- One of the two halves that clamp a drone's crossbar to a front leg. The bar ties both legs together and carries two radars, 0.2 kg in all.
- Datum: the point where the two tube axes cross; x runs along the bar toward its middle. The halves meet in the plane of both axes, and this half lies on one side of it.
- Leg: 22 mm tube, 81.6 degrees from the bar, leaning toward the bar's middle as it rises. A 6 mm hole passes through it at the datum, about square to the joint plane.
- Bar: 18 mm tube that begins at x = 15, with a 4.2 mm hole at x = 27, square to the joint plane.
- A hard landing pulls about 100 N along the bar.
- Fitted after the legs are on, from the side. Mud, hosing, sun.
- Needed each year: 3,000.

The legs are already fixed at both ends when the bar is fitted, so the tee has to close round them from the side. Each half is a simple moulding in PA6-GF30 with its hollows facing the joint plane, so it needs no slides.

The hollows are 22 and 18 mm, the size of the tubes, with 2.6 mm of wall outside them. The leg's hollow is turned 8.4 degrees from square, so the bar isn't bent on tightening. This half stops 0.2 mm short of the joint plane. With the same on the other side, the screws squeeze the tubes before the halves touch.

Two 4.4 mm holes take M4 screws, one through each tube, so 100 N along the bar doesn't rely on friction. Flat bosses, 9 mm across at their tips, give heads or nuts a seat on the round backs. The half reaches from x = −17 to 36, which covers 21 mm of the bar.

CAD program (FreeCAD, mm):

```python
"""Tee half B."""

import math
import FreeCAD as App
import Part
from FreeCAD import Vector

DRAFT = 1.5
LEG_D = 22
LEG_LEAN = 9.2
LEG_TOE = 1
LEG_RAKE = 18
BAR_D = 18
TEE_BOLT = 27
TEE_WALL = 2.6


def tan(degrees):
    return math.tan(math.radians(degrees))


def rod(d, start, end):
    """A cylinder between two points."""
    way = end - start
    return Part.makeCylinder(d / 2, way.Length, start, way)


def post(x, root, tip, d, draft):
    """A boss pointing down, d across at its tip; root and tip are depths below z = 0."""
    height = tip - root
    return Part.makeCone(d / 2 + height * tan(draft), d / 2, height, Vector(x, 0, -root), Vector(0, 0, -1))


def pin(x, depth, d):
    return Part.makeCylinder(d / 2, depth, Vector(x, 0, -depth))


def tee_leg():
    """The leg's direction, with x along the crossbar toward the middle and y up the leg as nearly as it can."""
    turn = (App.Rotation(Vector(0, 0, 1), LEG_TOE)
            * App.Rotation(Vector(1, 0, 0), LEG_LEAN)
            * App.Rotation(Vector(0, 1, 0), LEG_RAKE))
    up = turn.multVec(Vector(0, 0, 1))
    return Vector(-up.y, math.hypot(up.x, up.z), 0)


def tee_ends(depth):
    """The outline that trims the tee, leaning in by the draft with depth."""
    by = depth * tan(DRAFT)
    x0, x1, y0, y1 = -20 + by, 36 - by, -23 + by, 23 - by
    corners = [(x0, y0), (x1, y0), (x1, y1), (x0, y1), (x0, y0)]
    return Part.makePolygon([Vector(x, y, -depth) for x, y in corners])


leg, wall = tee_leg(), TEE_WALL
origin = Vector(0, 0, 0)

tee = rod(LEG_D + 2 * wall, leg * -30, leg * 30).multiFuse([
    rod(BAR_D + 2 * wall, origin, Vector(40, 0, 0)),
    post(0, 8, LEG_D / 2 + wall + 0.2, 9, 2),
    post(TEE_BOLT, 7, BAR_D / 2 + wall + 0.2, 9, 2),
])
tee = tee.common(Part.makeLoft([tee_ends(20), tee_ends(0.2)], True, True))
tee = tee.cut([
    rod(LEG_D, leg * -31, leg * 31),
    rod(BAR_D, origin, Vector(41, 0, 0)),
    pin(0, 20, 4.4),
    pin(TEE_BOLT, 20, 4.4),
])

result = tee.removeSplitter()
Part.show(result)
```
